Left wall of a welded tracked mower frame. Places are (x forward, z up) in mm from the floor under the middle axle.
- Pivot bosses, 25 mm pilots: (344, 304), (32, 304), (389, 291)
- Actuator pin, 8 mm, 1,500 N: (136, 357)
- Gearmotor, 90 N m: nose 60 mm at (-198, 355), four M8 on a 96 mm circle, one straight ahead
- 40 mm square cross tubes: (434, 306), (-305, 146)
- Track beam: top at z 142
- Fender: underside R1600 about (-600, -1035), x -318 to 136
- Lift linkage and its actuator: swing above z 332, ahead of x 150
- Rear box profile: (-318, 542), (-401, 542), (-520, 473), (-534, 275), floor falling 11.5° forward
- 120 mm fan, needs air: (-415, 373), M4 on a 105 mm square
- Charging socket, 27.5 x 20: (-415, 493), M3 screws 40 apart
- Cable-clip studs, M5: z 262, x -70, 90, 250
- Rollover tube to vent: (-90, 452)

Outdoors; 1,000 a year.

Almost everything on this side of the machine meets one plane, so the part is a flat plate with no bends. I laser-cut it from 4 mm S235: one cut sets nearly every position, and the plate welds and coats with the frame.

The gearmotor's bolts share 90 N m on a 48 mm radius, 470 N each. The actuator pin presses 1,500 / (8 × 4) = 47 MPa on its hole. Both are low for this steel.

The outline follows the neighbours. The top edge is the fender's own arc, so the fender lies on it for welding. Ahead of x 149 it steps down to z 326 to free the linkage. The nose is 62 mm high and takes the 40 mm tube flush with its top and front edges. The lower edge at z 120 leaves 22 mm under the beam's top.

Pilot holes have 0.3 mm of play. The fan breathes through three rings of 7 mm slots around a centre hole. The socket's M3 threads are tapped in the plate.

The model, in build123d:

```python
"""Left side plate, drawn flat: x points forward, y up, and z inward from the outer face."""

import math
from build123d import *

SIDES = (1, -1)


def polar(radius, angle, centre=(0, 0)):
    return (centre[0] + radius * math.cos(math.radians(angle)), centre[1] + radius * math.sin(math.radians(angle)))


PLATE = 4
CLEAR = {3: 3.4, 4: 4.5, 5: 5.5, 6: 6.6, 8: 9, 10: 11}
PIN_PLAY = 0.3
STUD_D = 5
VENT_D = 6
SPROCKET = (-198, 355)
NOSE_X, NOSE_TOP, NOSE_LOW, CHEST_X, SIDE_LOW, STEP_X, HEEL_X = 454, 326, 264, 290, 120, 149, -336
FENDER_CENTRE = (-600, -1035)
FENDER_R = 1600
FENDER_FRONT = 136
FENDER_REAR = -318
BOX_TOP = 542
KNEE = (-401, BOX_TOP)
LID_SLOPE, LID_BACK, FLOOR_SLOPE = 210, 266, -11.5  # directions in the side view
BROW = polar(138, LID_SLOPE, KNEE)
TAIL = polar(198, LID_BACK, BROW)
VENT, VENT_RINGS, VENT_SLOT, FAN_PITCH = (-415, 373), (20, 34, 48), 7, 105
SOCKET, SOCKET_CUT, SOCKET_PITCH = (-415, 493), (27.5, 20), 40
CLIP_PLACES = [(x, 262) for x in (-70, 90, 250)]
ROLL_X = -90
ROLL_TOP = 570
GEAR_NOSE_D = 60
GEAR_BOLT_R = 48
FRONT_PIVOT, REAR_PIVOT, ARM_PIVOT = (344, 304), (32, 304), (389, 291)
BOSS_PILOT_D = 25
PIN_D = 8
DECK_ANCHOR = (136, 357)


def shifted(point, by):
    return (point[0] + by[0], point[1] + by[1])


def floor_point(x):
    """On the underside of the rear box."""
    return (x, TAIL[1] + (x - TAIL[0]) * math.tan(math.radians(FLOOR_SLOPE)))


def fender_point(x):
    return (x, FENDER_CENTRE[1] + math.sqrt(FENDER_R**2 - (x - FENDER_CENTRE[0]) ** 2))


def corner_at(shape, point):
    return shape.vertices().sort_by_distance((*point, 0))[0]


GEAR_BOLTS = [polar(GEAR_BOLT_R, a, SPROCKET) for a in (0, 90, 180, 270)]
FAN_SCREWS = [shifted(VENT, (i * FAN_PITCH / 2, j * FAN_PITCH / 2)) for i in SIDES for j in SIDES]
SOCKET_SCREWS = [shifted(SOCKET, (i * SOCKET_PITCH / 2, 0)) for i in SIDES]


def make_right_side_plate():
    heel, crest = floor_point(HEEL_X + 5), fender_point(FENDER_REAR)
    with BuildPart() as plate:
        with BuildSketch() as outline:
            with BuildLine():
                Polyline(
                    crest, (FENDER_REAR, BOX_TOP), KNEE, BROW, TAIL, heel, (HEEL_X, SIDE_LOW), (CHEST_X, SIDE_LOW), (CHEST_X, NOSE_LOW),
                    (NOSE_X, NOSE_LOW), (NOSE_X, NOSE_TOP), (STEP_X, NOSE_TOP), (STEP_X, DECK_ANCHOR[1] + 8), fender_point(FENDER_FRONT),
                )
                RadiusArc(fender_point(FENDER_FRONT), crest, -FENDER_R)
            make_face()
            for corner, radius in (((CHEST_X, NOSE_LOW), 30), ((NOSE_X, NOSE_LOW), 8), ((STEP_X, NOSE_TOP), 8), (heel, 12), (BROW, 4), (TAIL, 4)):
                fillet(corner_at(outline, corner), radius)
        extrude(amount=PLATE)
        with Locations(FRONT_PIVOT, REAR_PIVOT, ARM_PIVOT):
            Hole((BOSS_PILOT_D + PIN_PLAY) / 2)
        with Locations(DECK_ANCHOR):
            Hole((PIN_D + PIN_PLAY) / 2)
        with Locations(SPROCKET):
            Hole((GEAR_NOSE_D + PIN_PLAY) / 2)  # pilot of the gearmotor's nose
        with Locations(*GEAR_BOLTS):
            Hole(CLEAR[8] / 2)
        with Locations(*CLIP_PLACES):
            Hole(STUD_D / 2)  # for the cable clips
        with Locations((ROLL_X, ROLL_TOP - 118)):
            Hole(VENT_D / 2)  # vents the rollover beam
        with BuildSketch():  # round vent of the rear box
            with Locations(VENT):
                Circle(VENT_SLOT)
            for ring, radius in enumerate(VENT_RINGS):
                gap = math.degrees((VENT_SLOT + 6) / radius)
                for k in range(3):
                    SlotArc(CenterArc(VENT, radius, 120 * k + 60 * ring + 30 + gap / 2, 120 - gap, mode=Mode.PRIVATE), VENT_SLOT)
        extrude(amount=PLATE, mode=Mode.SUBTRACT)
    return plate.part


with BuildPart() as plate:
    add(make_right_side_plate())
    with Locations(*FAN_SCREWS):
        Hole(CLEAR[4] / 2)
    with BuildSketch():
        with Locations(SOCKET):
            RectangleRounded(*SOCKET_CUT, 2)
    extrude(amount=PLATE, mode=Mode.SUBTRACT)
    with Locations(*SOCKET_SCREWS):
        Hole(3 / 2)  # M3

result = plate.part
```
